Inside a pallet truck's leg, 146 mm wide between two 10 mm steel side plates that may be slotted, a 25 mm ball screw pulls the lift, and its bearing block leans on this part with up to 26 kN, which must reach the side plates; the same force acts the other way, through two M8 threads in the block, if the lift is driven onto its low stop. From the screw's axis, the leg's floor lies 35 mm below and its top edge 28 above, the block reaches 61 to each side, and its threads lie 52 out and 3 below. The screw is lowered in from above, cables need two passages on the floor, 26 wide and 10 high, centred 33 out, and the face under the block must end up square to the floor; 600 a year.

The part is a wall across the leg, laser-cut from 12 mm S355. Each end has a tenon 28 high that enters 6 mm into the side plate and leaves 4 mm of that plate's thickness for a plug weld. Half the thrust shears each tenon: 13,000 / (28 × 12) = 39 MPa.

A 32 mm slot, open at the top, lets the screw come down into place with 3.5 mm of clearance round it. Two arches at the floor pass the cables.

Welding pulls a plate out of square, so the block's face is milled 1.5 deep afterwards, in the finished frame. That leaves 10.5 mm behind the block.

The holes for the two M8 screws are 10 mm, so they still meet the block's threads after the weld has moved the plate. They lie 21 mm inside the side plates, which keeps the bending short when the screw pushes.

The part in build123d (millimetres):

```python
"""Thrust plate. Takes the ball screw's pull from the thrust block on one milled face, and its push by two screws; its tenons are plug-welded in both leg plates.

X runs across the leg from the screw's axis, and Y up from the ground under the truck: the leg's floor lies at Y = 20, the screw's axis at 55. The block leans on the +Z face.
"""

from build123d import *

SIDES = (-1, 1)
GROUND = 12
FLOOR_T = 8
FLOOR_TOP = GROUND + FLOOR_T
LEG_INSIDE = 73
LEG_TOP = 83
TENON_DEPTH = 6
SCREW_Z = 55
SCREW_D = 25
THRUST_PLATE_T, THRUST_TENON, ARCH_X, ARCH = 12, (38, 66), 33, (26, 10)
HOLD_BACK_HOLES, HOLD_BACK_HOLE = [(s * 52, sum(THRUST_TENON) / 2) for s in SIDES], 10
SEAT_DEPTH, SEAT_HALF, SEAT_CUTTER = 1.5, 61, 20


def both_halves(half):
    """An outline from its right half."""
    return [*half, *[(-x, y) for x, y in reversed(half)]]


def cut_holes(points, d):
    with Locations(*points):
        Circle(d / 2, mode=Mode.SUBTRACT)


(low, high), tenon, way = THRUST_TENON, LEG_INSIDE + TENON_DEPTH, SCREW_D + 7
with BuildPart() as p:
    with BuildSketch():
        Polygon(*both_halves([(LEG_INSIDE, FLOOR_TOP), (LEG_INSIDE, low), (tenon, low), (tenon, high), (LEG_INSIDE, high), (LEG_INSIDE, LEG_TOP - 3)]), align=None)
        with Locations((0, LEG_TOP)):
            SlotCenterToCenter(2 * (LEG_TOP - SCREW_Z), way, rotation=90, mode=Mode.SUBTRACT)
        with Locations(*[(side * ARCH_X, FLOOR_TOP) for side in SIDES]):
            RectangleRounded(ARCH[0], 2 * ARCH[1], 5, mode=Mode.SUBTRACT)
        cut_holes(HOLD_BACK_HOLES, HOLD_BACK_HOLE)
    extrude(amount=THRUST_PLATE_T)
    with BuildSketch(Plane.XZ):
        with Locations((0, THRUST_PLATE_T - SEAT_DEPTH + SEAT_CUTTER / 2)):
            SlotCenterToCenter(2 * SEAT_HALF, SEAT_CUTTER)
    extrude(amount=-LEG_TOP, mode=Mode.SUBTRACT)

result = p.part
```
